The cap hides the fixing screws of a vehicle's drive wheel and keeps dust and fingers out; it sits in the wheel's round recess, 150 mm across and 16 mm deep. The recess floor has four M4 threads on a 76 mm circle, set between eight M5 screws on a 96 mm circle whose heads stand 5 mm high. The vehicle's side ends 16 mm beyond the wheel's face, the cap comes off whenever a wheel is changed, and 600 are needed a year.

A dished ABS moulding suits a visible part needed 600 times a year. It is 147 mm across, which leaves 1.5 mm all round in the recess, and 22 high, so it stands 6 mm proud of the wheel and stays well inside the vehicle's side.

The wall is 2.5 mm, or 2 round the posts, and the skirt leans by 2 degrees for release. Four hollow posts reach down to the recess floor and carry the cap. The skirt ends 8 mm above the floor, so only the posts locate it, and the M5 heads lie free under the dish.

Each post is a well with a 2.5 mm floor and a 4.5 mm hole, so the screw clamps plastic straight against steel and its head is sunk. Posts and wells both widen toward the face, which lets the core and the cavity's pins draw.

CAD program (OpenSCAD, mm):

```openscad
// Wheel cap.

$fn = 96;

CLEAR_M4 = 4.5;  // clearance hole
CAP_PCD = 76;
CAP_R = 73.5;
CAP_T = 2.5;
CAP_RIM_Z = 8;
eps = 1;

function unit(v) = v / norm(v);

// Arc of radius r, tangent to both sides of the corner p between a and b.
function corner(a, p, b, r) =
    let (
        u = unit(a - p),
        v = unit(b - p),
        half = acos(u * v) / 2,
        c = p + unit(u + v) * r / sin(half),
        first = p + u * r / tan(half),
        last = p + v * r / tan(half),
        start = atan2(first.y - c.y, first.x - c.x),
        sweep = (180 - 2 * half) * sign(cross(p - a, b - p)),
        n = max(2, ceil($fn * abs(sweep) / 360))
    )
    [
        first,
        for (i = [1 : n - 1])
            c + r * [cos(start + sweep * i / n), sin(start + sweep * i / n)],
        last
    ];

function xy(p) = [p[0], p[1]];

// A face through [x, y] or [x, y, corner radius].
module rounded(points) {
    n = len(points);
    polygon([
        for (i = [0 : n - 1])
            each len(points[i]) > 2
                ? corner(xy(points[(i + n - 1) % n]), xy(points[i]),
                         xy(points[(i + 1) % n]), points[i][2])
                : [points[i]]
    ]);
}

module circle_of(diameter, count, start = 0) {
    for (k = [0 : count - 1])
        rotate(start + 360 * k / count)
            translate([diameter / 2, 0, 0])
                children();
}

// Half section of the dished face; z = 0 is the recess floor.
module wheel_cap_form(depth) {
    rounded([
        [0, -1],
        [CAP_R - depth + 0.3, -1],
        [CAP_R - depth - 0.5, 22 - depth, 5 - depth],
        [62, 22 - depth, 8],
        [48, 17 - depth, 8],
        [22, 17 - depth, 6],
        [16, 19.5 - depth, 6],
        [0, 19.5 - depth]
    ]);
}

module wheel_cap_shell() {
    rotate_extrude($fn = 240)
        difference() {
            wheel_cap_form(0);
            wheel_cap_form(CAP_T);
            translate([-eps, -1 - eps])
                square([CAP_R + 2 + eps, CAP_RIM_Z + 1 + eps]);
        }
}

// Tapered screw post, filleted into the underside of the face.
module wheel_cap_post() {
    under = 17 - CAP_T;
    r = 6.3 + 0.5 * under / 15.5;
    rotate_extrude()
        rounded([
            [0, 0],
            [6.3, 0],
            [r, under, 1],
            [r + 1, under],
            [r + 1, 15.5],
            [0, 15.5]
        ]);
}

// Tapered screw well with a rounded floor edge.
module wheel_cap_well() {
    rotate_extrude()
        rounded([
            [0, CAP_T],
            [4.4, CAP_T, 0.7],
            [4.9, CAP_T + 16],
            [0, CAP_T + 16]
        ]);
}

difference() {
    union() {
        wheel_cap_shell();
        circle_of(CAP_PCD, 4, 22.5) wheel_cap_post();
    }
    circle_of(CAP_PCD, 4, 22.5) {
        wheel_cap_well();
        translate([0, 0, -eps])
            cylinder(d = CLEAR_M4, h = CAP_T + 2 * eps);
    }
}
```
